- Sits on a cart's wheel shaft between a roller bearing and a gearbox's hollow shaft. It keeps the two apart and gives a lip seal its running surface.
- Shaft: 60 m6, turning at 16 rpm.
- From the bearing's inner ring to the end of the hollow shaft, which is 70 across: 40. The shaft's own shoulder stops 1 short of that end, so the clamping force must pass through this part.
- Seal: 75 x 95 x 10, grease on one side and shop dust on the other.
- An M16 screw in the shaft's end clamps the stack; reckon with 80 kN.
- It must slide on by hand.
- 40 a year.

Clamping sets the faces and the seal sets the outside; only the fit on the shaft is open. I bore it to 60.1, so it slides over the ground seat by hand and is held by its ends alone.

Outside it is 75, for the seal. The wall of 7.45 gives a section of 1,580 mm². Under 80 kN that is 51 MPa. The hollow shaft's narrower end bears on about 800 mm² between the chamfers, at 100 MPa, which C45 takes easily.

The lip runs at only π x 0.075 x 16 / 60 = 0.06 m/s. Seal makers ask for a hardened, ground surface; at that speed I accept finely turned C45, and renew the sleeve if it wears.

It is turned from hollow bar, which saves most of the boring, and faced to 40. The faces must be square, or the clamped stack would bend the shaft. Chamfers of 0.5 keep burrs off them. They are too small to lead the seal's lip on: they leave the end 74 across, and the free lip is about 1 to 2 tighter than 75. So the seal is greased and pushed on over a thin tapered fitting sleeve, which is then drawn off. Blackening protects it without adding thickness.

CAD program (FreeCAD, mm):

```python
"""Seal sleeve."""

import FreeCAD as App
import Part
from FreeCAD import Vector

LEAD_IN = 0.5
COLLAR_D = 75
SLEEVE_L = 40
SLEEVE_BORE = 60.1


def ring(bore, diameter, z0, z1, edge):
    r0, r1 = bore / 2, diameter / 2
    section = Part.makePolygon([
        Vector(r0 + edge, 0, z0),
        Vector(r1 - edge, 0, z0),
        Vector(r1, 0, z0 + edge),
        Vector(r1, 0, z1 - edge),
        Vector(r1 - edge, 0, z1),
        Vector(r0 + edge, 0, z1),
        Vector(r0, 0, z1 - edge),
        Vector(r0, 0, z0 + edge),
        Vector(r0 + edge, 0, z0),
    ])
    return Part.Face(section).revolve(Vector(0, 0, 0), Vector(0, 0, 1), 360)


sleeve = ring(SLEEVE_BORE, COLLAR_D, 0, SLEEVE_L, LEAD_IN)

result = sleeve
Part.show(result)
```
